Customers bolt their grippers to this piece, the last one on a 50 kg robot arm. Tool side: ISO 9409-1-80-6-M8, that is a 50 mm pilot bore, six M8 threads and one 8 mm dowel hole on an 80 mm circle.

Robot side: the output of the last reducer, a disc of 88 mm that stands 4 mm proud of its fixed housing. It has twelve M6 threads on a 66 mm circle, and a 6 mm hole, 21 mm off centre and at an angle midway between two threads, for the head of a locating pin whose 4 mm shank has to be pressed into your part. The tool face lies 25 mm beyond the disc. To set the axis to zero, the two pins of a gauge go into a 6 mm hole in the wrist and another in your part's rim, 5 mm beyond the disc's face and, seen from the tool, a quarter turn anticlockwise from the locating pin.

Peak torque about the axis is 490 N m. The load's centre can be 150 mm ahead of the face and 100 mm to the side. Grippers are changed often, in a dusty hall. Make 300 a year.

Threads and dowel hole see many gripper changes, so the flange is steel, C45, blackened. It is turned so that the 50 pilot and the 88 recess share one axis, then drilled.

The recess takes 3 of the output disc and leaves 1 of air to the fixed housing. The outside is 118, stepped down to 110 at the tool face.

Twelve M6 screws carry 490 / (12 x 0.033) = 1.24 kN each by friction; at class 12.9 they hold about 2.1. Their heads are sunk 8, so they lie 2 below the tool face. That leaves 17 of the 25 thickness under them.

The M8 threads, 14 deep, sit between these heads, with only about 2 of steel between thread and counterbore, the tightest spot of the pattern. The locating pin's hole goes right through to the pilot's floor, so the pin can be pushed out again.

The part in FreeCAD (millimetres):

```python
"""Tool flange. z runs toward the tool: the output disc's face lies at z = 175, and the tool face at z = 200."""

import math
import FreeCAD as App
import Part
from FreeCAD import Vector

EDGE = 0.5  # chamfer on turned ends and shoulders
REAMED = 0.25  # what the reamer takes off a dowel hole's diameter
PIN_SHOULDER = 1  # the step from its head down to its shank
PITCH = {3: 0.5, 4: 0.7, 5: 0.8, 6: 1, 8: 1.25, 10: 1.5, 12: 1.75, 16: 2}
CLEARANCE = {3: 3.4, 4: 4.5, 5: 5.5, 6: 6.6, 8: 9, 10: 11, 12: 13.5, 16: 17.5}
COUNTERBORE = {4: 8, 5: 9.5, 6: 11, 8: 14.5, 10: 17.5, 12: 20, 16: 26}
GAUGE_HOLE = (6, 8)  # for mastering: diameter, and depth from 1 outside the rim


def tap_drill(d):
    return round(d - PITCH[d] + 0.01, 1)


def polar(r, angle, x=0, y=0):
    return x + r * math.cos(math.radians(angle)), y + r * math.sin(math.radians(angle))


def circle(d, count, first=0, x=0, y=0):
    """Evenly spaced places on a pitch circle."""
    return tuple(polar(d / 2, first + k * 360 / count, x, y) for k in range(count))


def steps(z, *lands, edge=EDGE, inside=False):
    """The profile of a shaft or bore from z upward, one (diameter, z at its end) a land, with its outer corners chamfered."""
    way, points = -1 if inside else 1, []
    for k, (d, end) in enumerate(lands):
        for at, other, inward in ((z, k - 1, 1), (end, k + 1, -1)):
            rise = (d - lands[other][0]) * way / 2 if 0 <= other < len(lands) else math.inf
            c = 0 if rise <= 0.2 else rise if rise < edge + 0.1 else edge
            points += [(d - 2 * c * way, at), (d, at + c * inward)][::inward] if c else [(d, at)]
        z = end
    return [p for p, q in zip(points, [None, *points]) if p != q]


def bore(z, *lands, edge=EDGE):
    return steps(z, *lands, edge=edge, inside=True)


FLANGE_REACH = 200
J6_OUTPUT = (88, 130, 175)
FLANGE_DOWEL_AT, FLANGE_DOWEL_D = (21, 0), 6
FLANGE_D, FLANGE_BACK, FLANGE_STEP, FLANGE_FRONT_D, FLANGE_PILOT, FLANGE_PILOT_DEPTH, TOOL_CIRCLE = 118, 172, 188, 110, 50, 8, 80  # ISO 9409-1-80-6-M8
FLANGE_BOLTS = circle(66, 12, 15)
FLANGE_BOLT_D, FLANGE_BOLT_GRIP, FLANGE_BOLT_SUNK = 6, 17, 8
TOOL_TAPS = circle(TOOL_CIRCLE, 6, 30)
TOOL_DOWEL = circle(TOOL_CIRCLE, 1)
TOOL_FLANGE = (steps(FLANGE_BACK, (FLANGE_D, FLANGE_STEP), (FLANGE_FRONT_D, FLANGE_REACH), edge=1),
               bore(FLANGE_BACK, (J6_OUTPUT[0], J6_OUTPUT[2]), (30, FLANGE_REACH - FLANGE_PILOT_DEPTH), (FLANGE_PILOT, FLANGE_REACH)))


def turn(profile):
    """Revolves (diameter, z) points about the z axis."""
    points = [Vector(d / 2, 0, z) for d, z in profile]
    face = Part.Face(Part.makePolygon(points + points[:1]))
    return face.revolve(Vector(0, 0, 0), Vector(0, 0, 1), 360)


def sleeve(outside, inside=None):
    """A turned body between two profiles, both listed with rising z."""
    return turn(outside + (inside or [(0, outside[0][1]), (0, outside[-1][1])])[::-1])


def hole(d, depth):
    return Part.makeCylinder(d / 2, depth, Vector(0, 0, -depth))


def tap(d, depth):
    return sleeve(steps(-depth - 3 * PITCH[d], (tap_drill(d), -depth), (d, 0), edge=0))


def dowel(d, depth):
    """A reamed hole that ends in the drill's point."""
    drill = d - REAMED
    drilled = depth + 1
    return turn([(0, -drilled - 0.3 * drill), *steps(-drilled, (drill, -depth), (d, 0), edge=0), (0, 0)])


def blind(d, depth):
    """A drilled hole that ends in the drill's point."""
    return turn([(0, -depth - 0.3 * d), (d, -depth), (d, 0), (0, 0)])


def placed(room, at, z):
    return [room.translated(Vector(x, y, z)) for x, y in at]


rooms = placed(hole(CLEARANCE[FLANGE_BOLT_D], FLANGE_BOLT_GRIP + FLANGE_BOLT_SUNK), FLANGE_BOLTS, FLANGE_REACH)
rooms += placed(hole(COUNTERBORE[FLANGE_BOLT_D], FLANGE_BOLT_SUNK), FLANGE_BOLTS, FLANGE_REACH)
rooms += placed(tap(8, 14), TOOL_TAPS, FLANGE_REACH)
rooms += placed(dowel(8, 10), TOOL_DOWEL, FLANGE_REACH)

# the flange dowel's shank
pilot_floor = FLANGE_REACH - FLANGE_PILOT_DEPTH
rooms += placed(hole(FLANGE_DOWEL_D - 2 * PIN_SHOULDER, pilot_floor - J6_OUTPUT[2]), [FLANGE_DOWEL_AT], pilot_floor)

# the gauge hole runs in from the rim along -y
gauge = blind(*GAUGE_HOLE)
gauge.Placement = App.Placement(Vector(0, FLANGE_D / 2 + 1, (FLANGE_BACK + FLANGE_STEP) / 2),
                                App.Rotation(Vector(1, 0, 0), -90))
rooms.append(gauge)

part = sleeve(*TOOL_FLANGE).cut(rooms)

result = part.removeSplitter()
Part.show(result)
```
